Two substation modules stand side by side with a 16 mm seam. This wall panel fills the end wall between seam and doorway, with the seam on its right as seen from outside.

Distances x run from the seam's centre, heights from the foundation.

- Width available: x = 8 to 337 mm. The foot stands on a base rail at 160 mm. The roof's underside falls from 2953 mm at the seam to 2935 mm at x = 337.
- A post and a rafter stand 30 mm behind the wall's outside.
- A foam strip in the seam, squeezed from 22 to 16 mm, bears on the panel's edge from 4 to 28 mm behind the outside.
- At x = 337 it holds a door jamb, and above 2266 mm the neighbouring panel. A 40 kg door leaf pulls and pushes with about 130 N at its hinges.
- A fascia hides the wall above 2835 mm. At the front of the station its 4.8 mm tapping screw enters at x = 282.6, height 2804.
- Outdoors, IP23; 120 a year.

The seam decides the section. The foam needs a firm face almost 30 mm deep, and a bare sheet edge offers none. So both long edges are folded back 30 mm: one backs the foam, the other gives jamb and neighbouring panel a face to be welded to. The same folds stiffen a sheet 2770 mm tall, and the one at the doorway reaches the rafter.

It is 2 mm DC01, laser-cut and folded, which bends cleanly and needs no tool of its own at 120 a year. Paint protects it once the housing is welded.

The foot is folded in by 28 mm, to sit on the base rail just short of the post. The top is cut square at 2930 mm, 5 mm under the lowest point of the roof. It has no fold, and the fascia covers the wedge that is left open.

One 3.8 mm pilot hole takes the fascia's screw at the front.

The model, in build123d:

```python
"""Left seam pier."""

from math import cos, radians, sin, tan
from build123d import *

SHEET = 2
PANEL_R = 4
PANEL_BEND = PANEL_R + SHEET
PILOT = 3.8  # for tapping screws of 4.8
SEAM = 8  # half the gap between the modules
WALL_X = 2440
BASE_H = 160
PANEL_D = 30  # depth of a wall cassette
TUBE, TUBE_WALL = 50, 2  # posts, beams and rafters, with corners of twice the wall
OUTER_X = WALL_X - PANEL_D - TUBE / 2
EAVE_BEAM_Z, SLOPE = 2827, 3
FASCIA_SCREWS, FASCIA_SCREW_DROP = [290 + 330 * k for k in range(6)], 134
DOOR_X = 1290
OPEN_W = 1900
FRAME_T = 3
REVEAL = OPEN_W / 2 + FRAME_T  # where the wall ends
ADD = Mode.ADD
CUT = Mode.SUBTRACT
RIGHT = (1, 0, 0)
BACK = (0, 1, 0)
UP = (0, 0, 1)
WAYS = {"x": RIGHT, "y": BACK, "z": UP}
SIDES = (-1, 1)
FAR = 6000


def polar(radius, angle, about=(0, 0)):
    return about[0] + radius * cos(radians(angle)), about[1] + radius * sin(radians(angle))


def roof_z(x):
    """The underside of the roof, which lies on the outer corner of each beam."""
    return EAVE_BEAM_Z + (OUTER_X + TUBE / 2 - 2 * TUBE_WALL - abs(x)) * tan(radians(SLOPE))


def on_slope(run, rise):
    """The x and z of a point that is given along the roof and square to it."""
    return polar(rise, 90 - SLOPE, polar(run, -SLOPE, (0, roof_z(0))))


def across(axis, at):
    """The sketch plane square to an axis. Its coordinates are y, z or x, z or x, y."""
    return {"x": Plane.YZ.offset(at), "y": Plane.XZ.offset(-at), "z": Plane.XY.offset(at)}[axis]


def outline(points, plane):
    """A closed sketch through points (u, v), or (u, v, radius) for a round corner."""
    corners = []
    for before, here, after in zip([points[-1], *points], points, [*points[1:], points[0]]):
        p = Vector(here[:2])
        if len(here) == 2 or not here[2]:
            corners.append([p])
            continue
        a, b = (Vector(before[:2]) - p).normalized(), (Vector(after[:2]) - p).normalized()
        half = radians(a.get_angle(b)) / 2
        corners.append([p + a * (here[2] / tan(half)), p + (a + b).normalized() * (here[2] / sin(half) - here[2]), p + b * (here[2] / tan(half))])
    with BuildSketch(plane) as sketch:
        with BuildLine():
            for corner, following in zip(corners, [*corners[1:], corners[0]]):
                if len(corner) == 3:
                    ThreePointArc(*corner)
                if (following[0] - corner[-1]).length > 1e-6:
                    Line(corner[-1], following[0])
        make_face()
    return sketch.sketch


def band(line, t, r):
    """The outline of a strip t thick about its middle line. Corners have the inside radius r, or their own third number."""
    points, sides = [Vector(p[:2]) for p in line], {1: [], -1: []}
    ways = [(b - a).normalized() for a, b in zip(points, points[1:])]
    for given, p, a, b in zip(line, points, [ways[0], *ways], [*ways, ways[-1]]):
        shift, turn = Vector(-a.Y - b.Y, a.X + b.X) * (t / 2 / (1 + a.dot(b))), a.cross(b).Z
        inside = given[2] if len(given) > 2 else r
        for side, found in sides.items():
            q = p + shift * side
            found.append((q.X, q.Y, 0 if abs(turn) < 1e-9 else inside if turn * side > 0 else inside + t))
    return sides[-1] + sides[1][::-1]


def prism(axis, points, start, end, mode=ADD):
    """Extrudes an outline along an axis."""
    extrude(outline(points, across(axis, min(start, end))), amount=abs(end - start), dir=WAYS[axis], mode=mode)


def folded(axis, line, t, start, end, r=None):
    """Sheet bent to a middle line. The inside radius is one thickness unless it is given."""
    prism(axis, band(line, t, r or t), start, end)


def rounds(axis, centres, d, start, end, mode=ADD):
    with BuildSketch(across(axis, min(start, end))) as sketch:
        with Locations(*centres):
            Circle(d / 2)
    extrude(sketch.sketch, amount=abs(end - start), dir=WAYS[axis], mode=mode)


def holes(axis, centres, d, start=-FAR, end=FAR):
    rounds(axis, centres, d, start, end, CUT)


def open_cassette(x0, x1, z0, z1, pilots):
    """A wall panel with its face at y = 0. Its long edges and its foot are folded inward, and its upper edge is plain."""
    h = SHEET / 2
    with BuildPart() as part:
        folded("z", [(x0 + h, PANEL_D), (x0 + h, h), (x1 - h, h), (x1 - h, PANEL_D)], SHEET, z0 + PANEL_BEND, z1, PANEL_R)
        folded("x", [(h, z0 + 2 * PANEL_BEND), (h, z0 + h), (PANEL_D - 2, z0 + h)], SHEET, x0 + PANEL_BEND, x1 - PANEL_BEND, PANEL_R)
        if pilots:
            holes("y", pilots, PILOT)
    return part.part


def end_panel(x0, x1, z0):
    """Its square top lies behind the fascia."""
    screws = [(s * x, z) for s in SIDES for x, z in (on_slope(run, -FASCIA_SCREW_DROP) for run in FASCIA_SCREWS)]
    return open_cassette(x0, x1, z0, round(min(roof_z(x0), roof_z(x1))) - 5, [p for p in screws if x0 < p[0] < x1])


def make_right_seam_pier():
    return end_panel(SEAM, DOOR_X - REVEAL, BASE_H)


piece = make_right_seam_pier()

with BuildPart() as part:
    add(piece)
    mirror(about=Plane.YZ, mode=Mode.REPLACE)

result = part.part
```
